This screw moves the nut that bends a bionic arm's elbow. Measure everything from the top face of the motor's horn.

- Horn: 2 mm thick, four 3.2 mm holes on a 14 mm circle; its centre screw's head is 5.6 mm wide and 2.4 mm high. It may take torque only.
- Ball bearing 25 × 37 × 7 mm, lower face at 3.5 mm, held on the shaft by a 25 mm circlip (groove 23.9 × 1.3 mm).
- Nut: printed in PLA, 14 mm high, threaded to suit you and greased; its middle travels from 21 to 80 mm.
- Stop piece on the tip, 3 mm thick, underside at 88.5 mm: a 10 mm square key, 4 mm deep, one corner cut by 3 mm and all corners rounded by 1.5 mm, and a central 3 × 16 mm wood screw.

The motor runs at 62 rpm. Control cuts it at 1.6 N m; stall is 2.6 N m. Lifting loads the nut with 165 N. The full stroke may take 10 s, and the nut mustn't run back without power. Ten a year.

Speed and holding pull the lead in opposite directions. At 8 mm, the 59 mm stroke takes 7.3 turns, or 7.1 s unloaded. The thread is 22 mm over its crests and 17 mm at the core, so its slope is 8 / (π × 19.5) = 0.13. With 45-degree flanks it holds when friction exceeds 0.09. Grease can bring plastics down to about that or below, so holding isn't certain: before the arm is used, load the nut with 165 N with the power off. If it creeps, the shaft needs a friction brake of 165 × 8 / (2π) = 210 N mm, or 0.21 N m, which holds the nut even on a thread without friction. Lifting on so slippery a thread takes at most 0.42 N m, or 0.63 N m with the brake, and the stroke then takes 7.1 / (1 - 0.63 / 2.6) = 9.4 s.

The bearing slides on over the thread to a 24.9 mm journal. A 28.5 mm flange below and the circlip above carry the thrust. Four 3 mm pegs slide in the horn's holes, so no thrust reaches the motor.

Sintered PA12 runs well in the nut, and its layers are fused almost as strongly as the rest, which the pegs need. At 1.6 N m each peg carries 1,600 / (4 × 7) = 57 N. Acting 1.5 mm from the root, this bends it with 32 MPa. Full stall would give 53 MPa, too much for this nylon, so the cut-off has to work.

CAD program (CadQuery, mm):

```python
"""Elbow screw. Flange and circlip hold it in its bearing; its pegs slide in the servo's horn, and take only torque from it.

z = 0 is the flange's underside, 0.5 mm above the horn's top face, from which the brief measures; z points to the tip.
"""

import math
import cadquery as cq

PLAY = 0.3  # between pieces that move on each other
PUSH = 0.15  # a side, in spigots that are pushed together or glued
SNUG = 0.1  # on the diameter, for journals in bearings
LEAD_IN = 0.5  # chamfer at the mouth of a seat
ELBOW_BEND = 60  # from the straight arm
ELBOW_STOP = -62  # from the drawn pose: 2 degrees past the straight arm, where the stop piece meets the nut
FRAME_SCREW_D, FRAME_SCREW_LENGTH = 3, 16
HORN_SCREW_HEAD = 5.6  # ISO 7045, M3
BEARING_BORE = 25
BEARING_W = 7
SHAFT_SHOULDER = 28.5
CIRCLIP_GROOVE, CIRCLIP_T = 23.9, 1.2  # DIN 471 25
SERVO_UP, SERVO_DOWN, SERVO_BOSS_H, SERVO_SPLINE_H = 10, 26.7, 1.6, 3.8  # standard size
HORN_T = 2
HORN_PCD = 14
HORN_CAP = 1.2
PEG_D = 3  # four pegs in the horn's holes carry the torque
HORN_ANGLES = range(0, 360, 90)
EYE = (-22, 36)  # x, z from the elbow's axis: the forearm's bolt, on which the servo's holder swings
TRUNNION = (120.5, 22)
SCREW_D, SCREW_CORE, SCREW_LEAD = 22, 17, 8
KEEPER_T = 3  # the keeper is the stop piece on the screw's tip
KEEPER_GAP = 0.5
KEEPER_KEY = (10, 4)
FLANGE_T, HORN_GAP, CAP_LIP = 3, 0.5, 3.5
NUT_H = 14
SERVO_STANDOFF = 20  # from the eye to the servo's bottom


def polar(r, angle):
    return r * math.cos(math.radians(angle)), r * math.sin(math.radians(angle))


def swung(point, angle):
    """A point (x, z) turned about the elbow's axis, which is parallel to y."""
    (x, z), (c, s) = point, polar(1, angle)
    return x * c + z * s, z * c - x * s


HORN_TOP = SERVO_UP + SERVO_BOSS_H + SERVO_SPLINE_H + HORN_CAP
FLANGE_Z = SERVO_STANDOFF + SERVO_DOWN + HORN_TOP + HORN_GAP
HOLDER_TOP = FLANGE_Z + FLANGE_T
CAP_TOP = HOLDER_TOP + BEARING_W + CAP_LIP
STOP_LENGTH = math.dist(swung(TRUNNION, -ELBOW_BEND), swung(EYE, ELBOW_STOP))
SCREW_TOP = STOP_LENGTH + NUT_H / 2 + KEEPER_GAP - FLANGE_Z  # the keeper's underside
KEEPER_SEAT = SCREW_TOP + KEEPER_T - LEAD_IN


def turned(profile):
    """A profile of (r, z) revolved about the z axis."""
    return cq.Workplane("XZ").polyline(profile).close().revolve(360, (0, 0, 0), (0, 1, 0))


def pilot_hole(z, d, length, spare=1, share=0.8):
    """It goes down from z."""
    return cq.Workplane("XY", origin=(0, 0, z)).circle(round(share * d - 0.02, 1) / 2).extrude(-(length + spare))


def horn_peg(length=HORN_T):
    """It stands down from z = 0 into a hole of the horn."""
    return turned([(0, 0), (PEG_D / 2, 0), (PEG_D / 2, PLAY - length), (PEG_D / 2 - PLAY, -length), (0, -length)])


def thread_body(z0, z1):
    """A right-handed trapezoidal thread with flanks of 45 degrees, so that the nut prints without support. At z = 0 its crest lies on +x."""
    crest, core = SCREW_D / 2, SCREW_CORE / 2
    flank = 360 * (crest - core) / SCREW_LEAD
    land = 90 - flank / 2

    def flank_points(way):
        return [polar(crest + (core - crest) * k / 8, way * (land + flank * k / 8)) for k in range(9)]

    half_turn = (
        cq.Workplane("XY")
        .moveTo(*polar(crest, -land))
        .threePointArc(polar(crest, 0), polar(crest, land))
        .spline(flank_points(1)[1:], includeCurrent=True)
        .threePointArc(polar(core, 180), polar(core, 180 + land))
        .spline(flank_points(-1)[-2::-1], includeCurrent=True)
        .close()
        .twistExtrude(SCREW_LEAD / 2, 180)
        .val()
    )
    half_turns = [half_turn.moved(cq.Location((0, 0, k * SCREW_LEAD / 2), (0, 0, 1), 180 * k))
                  for k in range(math.floor(2 * z0 / SCREW_LEAD), math.ceil(2 * z1 / SCREW_LEAD))]
    return cq.Workplane("XY").newObject(half_turns).combine()


def keeper_key(play=0.0):
    """The square that joins the keeper to the screw's tip; one corner is cut off, so that it goes in one way only."""
    half, depth = KEEPER_KEY[0] / 2 + play, KEEPER_KEY[1] + play
    outline = (
        cq.Sketch()
        .polygon([(-half, -half), (half, -half), (half, half - 3), (half - 3, half), (-half, half), (-half, -half)])
        .vertices()
        .fillet(1.5)
    )
    return cq.Workplane("XY", origin=(0, 0, SCREW_TOP - depth)).placeSketch(outline).extrude(depth)


top, r, journal = SCREW_TOP, SCREW_D / 2, (BEARING_BORE - SNUG) / 2
groove, start = (FLANGE_T + BEARING_W, FLANGE_T + BEARING_W + CIRCLIP_T + 0.1), CAP_TOP - FLANGE_Z - KEEPER_GAP

screw = thread_body(start - 1, top).intersect(
    turned([(0, start - 1), (r + 1, start - 1), (r + 1, top - 3), (r - 2, top), (0, top)])
)
screw = screw.union(
    turned([(0, 0), (SHAFT_SHOULDER / 2, 0), (SHAFT_SHOULDER / 2, FLANGE_T), (journal, FLANGE_T), (journal, groove[0]),
            (CIRCLIP_GROOVE / 2, groove[0]), (CIRCLIP_GROOVE / 2, groove[1]), (journal, groove[1]), (journal, start - LEAD_IN),
            (journal - LEAD_IN, start), (0, start)])
)
peg = horn_peg(HORN_GAP + HORN_T)
for angle in HORN_ANGLES:
    screw = screw.union(peg.translate((*polar(HORN_PCD / 2, angle), 0)))
screw = screw.cut(cq.Workplane("XY").circle(HORN_SCREW_HEAD / 2 + 0.7).extrude(FLANGE_T))  # over the horn's screw
screw = screw.cut(keeper_key(PUSH)).cut(pilot_hole(KEEPER_SEAT, FRAME_SCREW_D, FRAME_SCREW_LENGTH))

result = screw
```
